The drawer of our TV stand opens by a handle along the whole upper edge of its front, so that a hand can pull anywhere. Design that handle.

The front is 18 thick and 1170 long, with a square upper edge. Above that edge there are 3 mm of height to use. Behind the front, the shut drawer leaves 3 mm to the cabinet. Ahead of it, the handle may stand out by 25.

Five 3.5 mm countersunk wood screws go into the rear face of the front, 11.5 below its upper edge, at the middle and at 256 and 512 to each side.

The pull reaches 50 N. Someone may also lean on the handle with 250 N over a hand's width of 100. It is touched daily and must feel smooth. 5,000 a year.

One constant section over 1170 mm calls for an extrusion: aluminium 6063-T6, sawn, filed round at the ends, drilled in a jig, polished and bright-anodised.

The section hooks over the front. A leg reaches 18 down behind it, so a pull presses the leg against the board and the screws only keep the strip in place. The wall is 2 mm, which leaves 1 mm of the 3 free both above and behind. The screw holes are countersunk so that no head uses up that gap.

The lip stands out 15 and ends in a nose 4 high for the fingertips. Under 250 N on 100 mm, its root sees 250 x 15 / (100 x 2² / 6) = 56 MPa, against a yield of about 170.

Corners are rounded to 0.8, except the inner one at the rear leg, which seats on the board's square edge. The edges of both sawn ends are rounded to 0.8 as well, filed after sawing and before polishing. Rounding the long edges only would leave the ends sharp, and there the lip's corners stand out 15 where hands and shins pass.

The model, in CadQuery:

```python
"""Pull strip.

The origin is at mid-length on the strip's upper rear edge: 2 above the
drawer front's upper edge and 2 behind its rear face. -Y points ahead, Z up.
"""

import cadquery as cq

WIDTH = 1170
PULL_W, PULL_H, PULL_NOSE, PULL_WALL, PULL_R = 35, 20, 4, 2, 0.8
SHORT_D = 3.5
SCREW_PLAY = 0.5
PULL_SCREWS_X, PULL_SCREW_DROP = (-512, -256, 0, 256, 512), 11.5

PULL_HOLES = [(-PULL_WALL - PULL_SCREW_DROP, x) for x in PULL_SCREWS_X]  # (z, x)

section = [
    (0, 0),
    (0, -PULL_H),
    (-PULL_WALL, -PULL_H),
    (-PULL_WALL, -PULL_WALL),
    (PULL_WALL - PULL_W, -PULL_WALL),
    (PULL_WALL - PULL_W, -PULL_NOSE),  # nose for the fingertips
    (-PULL_W, -PULL_NOSE),
    (-PULL_W, 0),
]
inner_corner = cq.Vector(0, -PULL_WALL, -PULL_WALL)

pull = (
    cq.Workplane("YZ", origin=(-WIDTH / 2, 0, 0))
    .polyline(section)
    .close()
    .extrude(WIDTH)
    # every edge but the inner corner, those of the sawn ends too
    .edges()
    .filter(lambda e: (e.Center() - inner_corner).Length > PULL_R)
    .fillet(PULL_R)
)

# countersunk screw holes, open toward +Y
pull = (
    pull.copyWorkplane(cq.Workplane("ZX"))
    .pushPoints(PULL_HOLES)
    .cskHole(SHORT_D + SCREW_PLAY, 2 * SHORT_D, 90, depth=PULL_WALL)
)

result = pull
```
